An operator's desk needs a rail along its front and another along its back, 80 a year in all.

Measure from the middle of the desk. The legs are 40 mm square steel tubes, centred 540 mm left and right, and the rail fits between them with its top level with theirs. On it lies a wooden top, 25 mm thick and 1,200 mm long. The top must be held down along its length, must come off for transport, and must show no fixings from above.

Worst load: someone sits on the edge, 1,000 N at mid-span on one rail. Knees go underneath, so keep the rail no more than 50 mm deep. It stands in a dry hall.

Square tube of 40 x 40 x 2 mm matches the legs, so the faces are flush and the ends weld all round. It also stays inside the 50 mm allowed for knees. The length is 2 × 540 − 40 = 1,040 mm, sawn square.

With 1,000 N in the middle and the ends taken as free to turn, the moment is 1,000 × 1.04 / 4 = 260 N m. At the middle screw hole, the weakest section, that gives about 85 MPa, against a yield of 235. The rail sags about 1.6 mm.

The top is held from below. Three holes of Ø5.5 pass through both walls, one in the middle and one 400 mm to each side. Tapping screws of 4.8 x 60 go up through the 40 mm tube and 20 mm into the wood, so 5 mm remains above their tips. The rail is powder-coated with the frame.

The part in build123d (millimetres):

```python
"""Desk long rail. z runs along it from its left end, 520 left of the desk's middle; y points up."""

from build123d import *

FORE = (1, 0, 0)
LEFT = (0, 1, 0)
HANG = (Align.CENTER, Align.CENTER, Align.MAX)
TUBE_WALL = 2
DESK_TUBE = 40
DESK_LEGS = (540, 240)
DESK_SCREWS = (-400, 0, 400)


def facing(way, point=(0, 0, 0)):
    """A place whose z points that way."""
    return Plane(point, x_dir=LEFT if way[0] else FORE, z_dir=way).location


def drill(way, points, d, depth, mode=Mode.SUBTRACT):
    """Holes into a face that looks that way."""
    with Locations(*[facing(way, p) for p in points]):
        Cylinder(d / 2, depth, align=HANG, mode=mode)


def tube_length(w, h, wall, length):
    """Hollow section along z."""
    with BuildPart() as tube:
        with BuildSketch():
            RectangleRounded(w, h, 2 * wall)
            RectangleRounded(w - 2 * wall, h - 2 * wall, wall, mode=Mode.SUBTRACT)
        extrude(amount=length)
    return tube.part


length = 2 * DESK_LEGS[0] - DESK_TUBE
with BuildPart() as rail:
    add(tube_length(DESK_TUBE, DESK_TUBE, TUBE_WALL, length))
    drill(LEFT, [(0, DESK_TUBE / 2, length / 2 + x) for x in DESK_SCREWS], 5.5, DESK_TUBE)

result = rail.part
```
